In a robot's gripper, an M12 x 1.75 screw pulls a nut that works both fingers, over 24 mm of travel with up to 6 kN. Use the screw's axis and the line of the two link pins as datum. The pins are 8 mm dowels, 24 mm long, 22 mm either side of the screw; on each hangs a link 12.7 mm thick with a 9 mm end radius. Two hardened 13 mm rods run parallel to the screw, 26 mm above and below it, and must take the tilt if one finger gets the whole load. With the jaws shut, a fixed stop lies 34 mm ahead of the pins and the screw's lock nuts end 30 mm behind. The finger plates, from 16 mm above and below the middle outwards, come within 10.6 mm of the centre plane. Grit and water get in. 30 a year.

The nut is also the slide, so it runs on steel in three places: the screw and both rods. Phosphor bronze suits all three and stands poor lubrication.

If one finger takes everything, 6,000 N at 22 mm tilts the nut with 132 N·m. I make the guide 34 mm long, which keeps the edge pressure on the rods to 6 × 132,000 / (34² × 13 × 2) = 26 MPa. It extends 24 mm behind the pins, where there is room, and only 10 mm ahead, so the stop gives the full travel.

Seen from the end it is a cross. The upright is 19 mm wide and 72 mm high, and passes between the finger plates. The arms are 24 mm high and fit between upper and lower plates, with 13 mm slots for the links, so each pin is held on both sides.

It is milled from bar. Rod bores and thread are cut in one set-up, because any error between them would bind the screw.

The model, in CadQuery:

```python
"""Jaw nut."""

import cadquery as cq

T13 = 12.7
LEAD_IN = 0.5
DOWEL_D = 8
DOWEL_L = 24

KNUCKLE = (60, 412)
CRANK = (-38, -12)
NUT_X = KNUCKLE[0] + CRANK[0]
LINK_SLOT = (T13 + 0.3, 20)
NUT_HALF = 10
GUIDE_X = 9.5
GUIDE_Z = 36
GUIDE_TAIL = -24
JAW_RODS = [(0, 26), (0, -26)]
JAW_ROD_D = 13
NUT_REACH = NUT_X + 9

length = NUT_HALF - GUIDE_TAIL

# a cross of the link arms and the guide, rounded at its corners
top = cq.Workplane("XZ", origin=(0, NUT_HALF, 0))
nut = (
    top.rect(2 * NUT_REACH, DOWEL_L).extrude(length)
    .union(top.rect(2 * GUIDE_X, 2 * GUIDE_Z).extrude(length))
)
inner_corners = cq.selectors.BoxSelector(
    (-GUIDE_X - 1, GUIDE_TAIL, -DOWEL_L / 2 - 1),
    (GUIDE_X + 1, NUT_HALF, DOWEL_L / 2 + 1),
)
nut = nut.edges("|Y").edges(inner_corners).fillet(5.5)
nut = nut.edges("|Y").edges(">X or <X").fillet(2)
nut = nut.edges("|Y").edges(">Z or <Z").fillet(8)

# only the guide runs on down to the tail
arm_x = (GUIDE_X + NUT_REACH) / 2
arm_y = (GUIDE_TAIL - NUT_HALF) / 2
nut = nut.cut(
    cq.Workplane("XY")
    .pushPoints([(arm_x, arm_y), (-arm_x, arm_y)])
    .box(NUT_REACH - GUIDE_X, -NUT_HALF - GUIDE_TAIL, 2 * GUIDE_Z)
)

# link slots
slot_x = NUT_REACH - LINK_SLOT[1] / 2
nut = nut.cut(
    cq.Workplane("XY")
    .pushPoints([(slot_x, 0), (-slot_x, 0)])
    .box(LINK_SLOT[1], 2 * NUT_HALF, LINK_SLOT[0])
)

# Only the screw's hole, drawn at 12 mm, is tapped; the 8 mm ones are plain bores that grip the dowels.
tail = cq.Workplane("XZ", origin=(0, GUIDE_TAIL, 0))
nut = (
    nut.copyWorkplane(cq.Workplane("XY", origin=(0, 0, DOWEL_L / 2)))
    .pushPoints([(NUT_X, 0), (-NUT_X, 0)])
    .hole(DOWEL_D, DOWEL_L)
    .copyWorkplane(tail)
    .pushPoints([(0, 0)])
    .hole(12)
    # jaw rod holes with a lead-in chamfer
    .copyWorkplane(tail)
    .pushPoints(JAW_RODS)
    .cskHole(JAW_ROD_D, JAW_ROD_D + 2 * LEAD_IN, 90)
)

result = nut
```
